This is the floor of an indoor delivery robot's base, and the datum for its wheel suspension. From the robot's centre, x forward and y left, four forked pillars stand at (±160, ±156) mm; each has M8 threads 20 mm to either side along y, and below it a 5 mm pin at (-10, -20) and a relieved 4 mm pin at (10, 20). Castors sweep a radius of 78 mm about (±272, ±156), and 140 mm tyres, 45 wide, turn at (0, ±200). A 380 x 140 mm battery of 9.5 kg lies centred on x = 115 in a steel tray that is spot-welded to the plate, electronics and small fittings need threads from M4 to M6, and end struts are screwed on at (±345, ±91). Four M3 standoffs for a circuit board are pressed in at (-340, ±63) and (-254, ±63). Bonding wires, which carry off static charge, are screwed on top with M4 at (130, ±92) and (160, 102). Axle clamp screws at (±14, ±156) are tightened from below. The covers leave 717 x 487 mm. We need 200 a year, for dry rooms wiped with alcohol.

The plate must place four pivots accurately and hold many small units, so I want one flat piece with every hole cut in one setting. I choose 4 mm S235, laser cut: an M6 thread gets four full turns, and the weight lies low, where it steadies a tall robot.

The outline is 715 x 485 mm. Circles of 81 mm radius clear the castors by about 3 mm, and the corners outside them go too. Slots 146 mm long, open to the sides, clear the tyres. A 320 x 90 mm window under the battery saves weight where its tray bridges the gap.

The pin holes are reamed 0.03 mm over their pins, while the M8 holes are 9 mm, so pins locate and screws only clamp. Four 16 mm holes let a key reach the axle clamps. The outline's edges are broken by 0.2 mm for hands and paint. The battery's tray is spot-welded on before the powder coat. Threads, pin holes and the standoffs' holes are masked, and so are the pillars' 30 x 60 mm seats and the faces under their screw heads, where paint would creep, slacken the screws and tilt the pivots. A 20 mm round about each of the three bonding threads stays bare on top, since paint would insulate the lugs.

The part in CadQuery (millimetres):

```python
"""Bottom plate."""

import math
import cadquery as cq

EDGE_BREAK = 0.2
BASE_L, BASE_W = 720, 490
SKIRT_T = 1.5
PLATE_T = 4  # bottom plate
PLATE_INSET = 2.5
PILLAR_SCREW_Y = 20
DOWEL_D = 5
DOWEL_X = 10
DOWEL_PLAY = 0.03
DIAMOND_D = 4
STRUT_Y = 91
STRUT_HOLE = 13.5
STRUT_X = BASE_L / 2 - SKIRT_T
WHEEL_D = 140
TRACK = 400
CASTOR_X, CASTOR_ROOM = 272, 81  # as far out as they can swing inside the skirt
PIVOT_X = 160
LEVER_Y = 156
BUFFER_X = -36
SPRING_ARMS = (115, 80)  # from the front and rear pivots to the suspension's springs; only the front springs stand on this plate
CAP_SCREW_X = 14
CAP_ACCESS = 16  # in the bottom plate, under each of the clamp's screws, whose heads dip into it at the end of the stroke
BOND_X = 130
BOND_Y = 92
RACK_BOND_LOW = (160, 102)
BATTERY_X, BATTERY_SIZE = 115, (380, 140, 110)  # it slides out forward, between the castors
TRAY_WINDOW = (320, 90)
STRAP_X = (-45, 195)
STRAP_SCREW_Y = 88
KEEPER_SCREW = (23, 48)
FOAM_SIZE, FOAM_SQUEEZE = (60, 25, 6), 2
BATTERY_FRONT = BATTERY_X + BATTERY_SIZE[0] / 2
KEEPER_X = BATTERY_FRONT + FOAM_SIZE[2] - FOAM_SQUEEZE
STACK_X = -165
STACK_SCREWS = (146, 100)
DRIVER_SCREWS = (72, 140)
FUSE_AT, FUSE_SCREW, CONTACTOR_AT, CONTACTOR_SCREW = (135, 207), 30, (60, 98), 26
RELAY_AT = (65, -100)
DIN_SCREW = 18
BOARD_MARGIN = 5
POWER_AT, POWER_SIZE = (-297, 0), (96, 136)
LOOM_X = -118
LOOM_Y = 110
LOOM_SCREW = 12
PANEL_AT = (-135, 238)
PANEL_SCREWS = (18, 35)
CLEAR = {3: 3.4, 4: 4.5, 5: 5.5, 6: 6.6, 8: 9}
SLACK = {3: 4.2, 4: 5.5, 5: 6.5, 6: 7.5}  # where the mating holes lie across bends or welds
STANDOFF_D = {3: 4.2, 4: 7.1}


def grid(a, b, x=0, y=0):
    """The four corners of a rectangle a by b about (x, y)."""
    return [(x + i * a / 2, y + j * b / 2) for i in (-1, 1) for j in (-1, 1)]


def pair(at, half):
    """Two spots, half to each side of at along y."""
    return [(at[0], at[1] + side * half) for side in (-1, 1)]


def row(at, half):
    """Two spots, half to each side of at along x."""
    return [(at[0] + side * half, at[1]) for side in (-1, 1)]


QUARTERS = [(end, side) for side in (1, -1) for end in (1, -1)]  # front left, rear left, front right, rear right
CASTOR_SPOTS = [(end * CASTOR_X, side * LEVER_Y) for end, side in QUARTERS]
PILLARS = [(end * PIVOT_X, side * LEVER_Y) for end, side in QUARTERS]
PILLAR_SPOTS = [spot for pillar in PILLARS for spot in pair(pillar, PILLAR_SCREW_Y)]
DOWEL_SPOTS = [(x - DOWEL_X, y - PILLAR_SCREW_Y) for x, y in PILLARS]
DIAMOND_SPOTS = [(x + DOWEL_X, y + PILLAR_SCREW_Y) for x, y in PILLARS]
LOW_BUFFERS = pair((BUFFER_X, 0), LEVER_Y)
SPRING_SPOTS = pair((PIVOT_X - SPRING_ARMS[0], 0), LEVER_Y)
STRUT_SPOTS = grid(2 * (STRUT_X - STRUT_HOLE), 2 * STRUT_Y)
CAP_SPOTS = grid(2 * CAP_SCREW_X, 2 * LEVER_Y)
STRAP_SPOTS = [spot for x in STRAP_X for spot in pair((x, 0), STRAP_SCREW_Y)]
KEEPER_SPOTS = pair((KEEPER_X + KEEPER_SCREW[0], 0), KEEPER_SCREW[1])
LOOM_SPOTS = pair((LOOM_X, 0), LOOM_Y - LOOM_SCREW)
BOND_SPOTS = pair((BOND_X, 0), BOND_Y) + [RACK_BOND_LOW]
PANEL_SPOTS = row((PANEL_AT[0], PANEL_AT[1] - PANEL_SCREWS[0]), PANEL_SCREWS[1])
GEAR_SPOTS = row(FUSE_AT, FUSE_SCREW) + row(CONTACTOR_AT, CONTACTOR_SCREW)
POWER_SPOTS = grid(POWER_SIZE[0] - 2 * BOARD_MARGIN, POWER_SIZE[1] - 2 * BOARD_MARGIN, *POWER_AT)
PLATE_TAPS = {4: grid(*STACK_SCREWS, STACK_X) + grid(*DRIVER_SCREWS, STACK_X) + GEAR_SPOTS + LOOM_SPOTS + pair(RELAY_AT, DIN_SCREW) + PANEL_SPOTS + SPRING_SPOTS + BOND_SPOTS,
              5: STRAP_SPOTS + KEEPER_SPOTS, 6: LOW_BUFFERS}

# open to the side, where the motors slide out
motor_openings = (
    cq.Workplane("XY")
    .pushPoints(pair((0, 0), TRACK / 2 + 18.5))
    .rect(WHEEL_D + 6, 100)
    .extrude(PLATE_T)
    .edges("|Z")
    .fillet(6)
)
tray_window = (
    cq.Workplane("XY")
    .center(BATTERY_X, 0)
    .rect(*TRAY_WINDOW)
    .extrude(PLATE_T)
    .edges("|Z")
    .fillet(20)
)

plate = (
    cq.Workplane("XY")
    .rect(BASE_L - 2 * PLATE_INSET, BASE_W - 2 * PLATE_INSET)
    .extrude(PLATE_T)
    # room for each castor to swing
    .pushPoints(CASTOR_SPOTS)
    .circle(CASTOR_ROOM)
    .cutBlind(PLATE_T)
    .pushPoints([(x + math.copysign(50, x), y + math.copysign(50, y)) for x, y in CASTOR_SPOTS])
    .rect(200, 190)
    .cutBlind(PLATE_T)
    .cut(motor_openings)
    .cut(tray_window)
    .pushPoints(CAP_SPOTS)
    .circle(CAP_ACCESS / 2)
    .cutBlind(PLATE_T)
    .faces("|Z")
    .edges()
    .chamfer(EDGE_BREAK)
)

# these holes take screws, dowels and clinch parts, and keep their edge
for d, where in [
    (CLEAR[8], PILLAR_SPOTS),
    (DOWEL_D + DOWEL_PLAY, DOWEL_SPOTS),
    (DIAMOND_D + DOWEL_PLAY, DIAMOND_SPOTS),
    (SLACK[4], STRUT_SPOTS),
    (STANDOFF_D[3], POWER_SPOTS),
    *PLATE_TAPS.items(),
]:
    plate = plate.pushPoints(where).circle(d / 2).cutBlind(PLATE_T)

result = plate
```
